A pocket compass needs 1,500 covers a year that hold a 66.3 x 2 mm mirror, serve as a flat measuring face on rock, and swing open by 221 degrees. With x forward and z up from the base at the compass centre, the hinge axis is at x -38.2, z 16.8: 5 mm journals beside a tongue 56.4 mm wide, in recesses of 17.5 mm radius, with 10 mm friction washers and 0.5 mm dials outside, and height errors of 0.04 mm. The case's top is at z 23, 71 mm wide, its front at x 35.5 with corners of 43.5 mm radius; the cover must clear a folded sight 25 mm wide up to z 25.7 and a 5 mm button at (25.5, 28.6) up to z 26.9, press a 1 mm pin at (24.2, 31.9) flush with 4 N, and carry a 5 mm wide sight on a 2 mm pin at x 38.4, z 28.2, whose 10 mm eye folds inside. The mirror has a clear oval, 12 mm long in x and 9.5 mm wide, centred at x -24.3, and a 0.5 mm thick rule, 47.8 x 6 mm, lies flush in the cover's right side.

The measuring face must be flat and the two hinge bores in line, so I mill the lid from 6061-T6 billet, then tumble and anodise it. Two cheeks, 7 mm thick and 16.7 mm in radius, straddle the tongue with 0.3 mm a side. Counterbores for the washers leave 3.7 mm of bearing on each journal.

The heel starts only 3.3 mm ahead of the hinge axis, and the front is 73.7 mm away. If the heel touched the tongue, 0.04 mm of height error would hold the front open by 0.9 mm. I relieve the heel by 0.3 mm, so the lid shuts on its sides and front.

The mirror has 0.25 mm of room all round and sits on a flat rim, with a 0.2 mm bed for silicone inside it and a groove for a split ring. An oval opening behind it lets the user sight through. The button's pocket is only 5.6 mm across, which leaves solid face over the small pin beside it.

The model, in OpenSCAD:

```openscad
// Lid. Drawn shut, in the body's coordinates.

$fn = 96;
FINE = 240;  // facets of the large radii
eps = 0.01;

HALF = 35.5;
CORNER_R = 43.5;
BODY_H = 23;
LID_TOP = 33.5;
HINGE_X = -38.2;
HINGE_Z = 16.8;
CHEEK_R = 16.7;
CHEEK_Y = 28.5;
LID_HEEL = 3.3;
JOURNAL_D = 5;
WASHER_BORE = 10.5;
WASHER_Y = 32.2;
PLATE_T = 0.5;
GLASS_T = 2;
RING_GROOVE = [0.6, 0.9];
POCKET_R = 33.4;
MIRROR_Z = 28.4;
MIRROR_BED = [31.5, 0.2];
OVAL_X = -24.3;
OVAL = [12, 9.5];
RELIEF_Y = 14;
RELIEF_Z = 26.2;
BUTTON_POCKET = [5.6, 4.2];
HEEL_GAP = 0.3;  // between the shut lid's heel and the tongue
RULE = [[23.8, 26.6], [23.8, 32.6], [-24, 32.6], [-20.3, 26.6]];
PIN_D = 2;
KNUCKLE_R = 2;
SIDE_PLAY = 0.1;
SHORT_X = 38.4;
SHORT_Z = 28.2;
SHORT_W = 5;
LUG_Y = 6;
LUG_GAP_X = 35;
EYE_X = 9;
EYE_R = 5;
BUTTON_X = 25.5;
LOCK_Y = 28.6;
MIRROR_SEAT = MIRROR_Z + GLASS_T;
MIRROR_GROOVE_Z = MIRROR_Z - RING_GROOVE[1];

function polar(r, angle) = [r * cos(angle), r * sin(angle)];

// A sketch in x and z, extruded from y0 to y1.
module side(y0, y1) {
    translate([0, y1, 0])
        rotate([90, 0, 0])
            linear_extrude(y1 - y0)
                children();
}

module rod(d, z0, z1, x = 0, y = 0) {
    translate([x, y, z0])
        cylinder(d = d, h = z1 - z0);
}

module ring_groove(wall, z) {
    rod(2 * (wall + RING_GROOVE[0]), z, z + RING_GROOVE[1], $fn = FINE);
}

// The outline that body and lid share: a square with its front corners turned off.
module plan(rear) {
    a = acos(HALF / CORNER_R);
    steps = 16;
    turn = (90 - 2 * a) / steps;
    polygon(concat(
        [[rear, -HALF]],
        [for (i = [0:steps]) polar(CORNER_R, a - 90 + i * turn)],
        [for (i = [0:steps]) polar(CORNER_R, a + i * turn)],
        [[rear, HALF]]
    ));
}

// A knuckle on a front face, with a flank that runs from it to the foot.
module lug_profile(centre, root, foot) {
    hull() {
        translate(centre)
            circle(KNUCKLE_R);
        translate([foot[0] - eps, root])
            square([eps, foot[1] - root]);
    }
}

module cheek() {
    side(CHEEK_Y, HALF)
        translate([HINGE_X, HINGE_Z]) {
            circle(CHEEK_R, $fn = FINE);
            square(CHEEK_R);
        }
}

module hinge_bores() {
    for (bore = [
        [CHEEK_R + 0.3, HALF - PLATE_T],
        [WASHER_BORE / 2, WASHER_Y],
        [JOURNAL_D / 2, CHEEK_Y - eps]
    ])
        side(bore[1], HALF + eps)
            translate([HINGE_X, HINGE_Z])
                circle(bore[0], $fn = FINE);
}

module shell() {
    difference() {
        union() {
            translate([0, 0, BODY_H])
                linear_extrude(LID_TOP - BODY_H)
                    plan(HINGE_X + LID_HEEL);
            for (m = [0, 1])
                mirror([0, m, 0])
                    cheek();
        }

        for (m = [0, 1])
            mirror([0, m, 0])
                hinge_bores();

        // the rule's corners are rounded to 1.5, with 0.1 of play all round
        side(-HALF - eps, -HALF + PLATE_T)
            offset(r = 1.5 + 0.1)
                offset(delta = -1.5)
                    polygon(RULE);

        rod(2 * POCKET_R, BODY_H - eps, MIRROR_SEAT, $fn = FINE);
        rod(2 * MIRROR_BED[0], BODY_H - eps, MIRROR_SEAT + MIRROR_BED[1], $fn = FINE);
        ring_groove(POCKET_R, MIRROR_GROOVE_Z);

        // the heel is relieved, so that the lid shuts on its sides and cannot bind beside the hinge
        translate([HINGE_X, -CHEEK_Y, BODY_H - eps])
            cube([-HINGE_X, 2 * CHEEK_Y, HEEL_GAP + eps]);

        // room for the folded long sight
        translate([HALF - 8, -RELIEF_Y, RELIEF_Z - 8])
            cube([16, 2 * RELIEF_Y, 8]);
    }
}

module lug_gap() {
    width = SHORT_W + 2 * SIDE_PLAY;
    translate([LUG_GAP_X, 0, LID_TOP - 8])
        linear_extrude(8 + eps)
            offset(r = 1.3)
                offset(delta = -1.3)
                    translate([0, -width / 2])
                        square([8, width]);
}

module lid() {
    difference() {
        union() {
            shell();
            side(-LUG_Y, LUG_Y)
                lug_profile([SHORT_X, SHORT_Z], RELIEF_Z, [HALF, LID_TOP]);
        }

        // room for the short sight
        translate([HALF - 8, -SHORT_W / 2 - SIDE_PLAY, SHORT_Z - 8])
            cube([16, SHORT_W + 2 * SIDE_PLAY, 8]);
        rod(2 * EYE_R + 1, BODY_H - eps, SHORT_Z, x = SHORT_X - EYE_X);
        lug_gap();
        side(-LUG_Y - eps, LUG_Y + eps)
            translate([SHORT_X, SHORT_Z])
                circle(d = PIN_D);

        translate([OVAL_X, 0, LID_TOP - 8])
            linear_extrude(8 + eps)
                hull()
                    for (s = [-1, 1])
                        translate([s * (OVAL[0] - OVAL[1]) / 2, 0])
                            circle(d = OVAL[1]);

        // it clears the button, which frees the needle; the face beside it presses the lid pin
        rod(BUTTON_POCKET[0], BODY_H - eps, BODY_H + BUTTON_POCKET[1], x = BUTTON_X, y = LOCK_Y);
    }
}

lid();
```
